- Upper half of a clamp that anchors two gas springs to a steel arm tube, 42.4 mm outside.
- Datum: the tube's axis.
- The springs' pins are shoulder screws with M6 threads. They enter from both sides, 33 mm above the axis, and their seats are 72 mm apart.
- The lower half is a cap, 72 mm wide and 32 mm long, its top face 0.75 mm below the axis. Two M6 screws come up through it, 29 mm to each side, and reach 9 mm above the axis.
- Load: with the springs locked and the arm at its lowest, 5.1 kN in all, of which 5.0 kN acts along the tube. The tube may not be drilled here.
- The position along the tube is set at assembly.
- It hangs on a balanced arm in damp air, so it should be light and not rust.
- 120 a year.

Without a hole in the tube, friction has to hold 5.0 kN. With 9 kN in each screw and friction of 0.15 on both halves, the clamp holds at most 2 × 0.15 × 18 = 5.4 kN. That is a thin margin, so the screws need a torque wrench and a slip test.

The saddle is milled from 6061-T6, black anodised: light, and strong enough for the threads. Its lower face stops 0.75 mm above the tube's axis. With the cap that leaves a 1.5 mm gap, so the screws squeeze the tube and not each other's faces.

It is 72 mm wide to seat both pins, 32 mm long and reaches 44 mm above the axis. Above 24 mm it narrows to a bar 22 mm long, which still surrounds the pins' threads. All four M6 threads are 13 mm deep, as aluminium needs more length than steel.

The model, in OpenSCAD:

```openscad
// Strut saddle.

$fn = 96;

PITCH = 1;  // M6, ISO 261
STRUT_FACE = 36;  // half the width of the blocks that the struts are pinned to
OUTER_D = 42.4;
SADDLE_L = 32;
SADDLE_TOP = 44;
SPLIT = 0.75;
SADDLE_SCREW = 29;
STRUT_LOW = 33;
SADDLE_BAR = 22;  // its top is a narrower bar
SADDLE_STEP = 24;
POINT = 0.5 / tan(59);  // a drill's point, in diameters
CORNER_R = 2;
eps = 0.01;

// A blind hole up along z, drilled three pitches past its thread.
module tapped(m, thread, pitch = PITCH) {
    d = m - pitch;
    depth = thread + 3 * pitch;
    rotate_extrude()
        polygon([
            [0, -eps], [m / 2, -eps], [m / 2, thread],
            [d / 2, thread], [d / 2, depth], [0, depth + POINT * d]
        ]);
}

module saddle_holes() {
    for (side = [-1, 1]) {
        translate([0, side * STRUT_FACE, STRUT_LOW])
            rotate([side * 90, 0, 0])
                tapped(6, 13);
        translate([0, side * SADDLE_SCREW, SPLIT])
            tapped(6, 13);
    }
}

module clamp_half(face, back) {
    rotate([90, 0, 90])
        linear_extrude(height = SADDLE_L, center = true)
            difference() {
                hull() {
                    translate([-STRUT_FACE, face])
                        square([2 * STRUT_FACE, back - face - CORNER_R]);
                    for (side = [-1, 1])
                        translate([side * (STRUT_FACE - CORNER_R), back - CORNER_R])
                            circle(r = CORNER_R);
                }
                circle(d = OUTER_D, $fn = 192);
            }
}

difference() {
    clamp_half(SPLIT, SADDLE_TOP);
    saddle_holes();
    for (end = [-1, 1])
        translate([end * (SADDLE_BAR + SADDLE_L) / 2, 0, SADDLE_STEP + SADDLE_TOP / 2])
            cube([SADDLE_L, 2 * STRUT_FACE + 2 * eps, SADDLE_TOP], center = true);
}
```
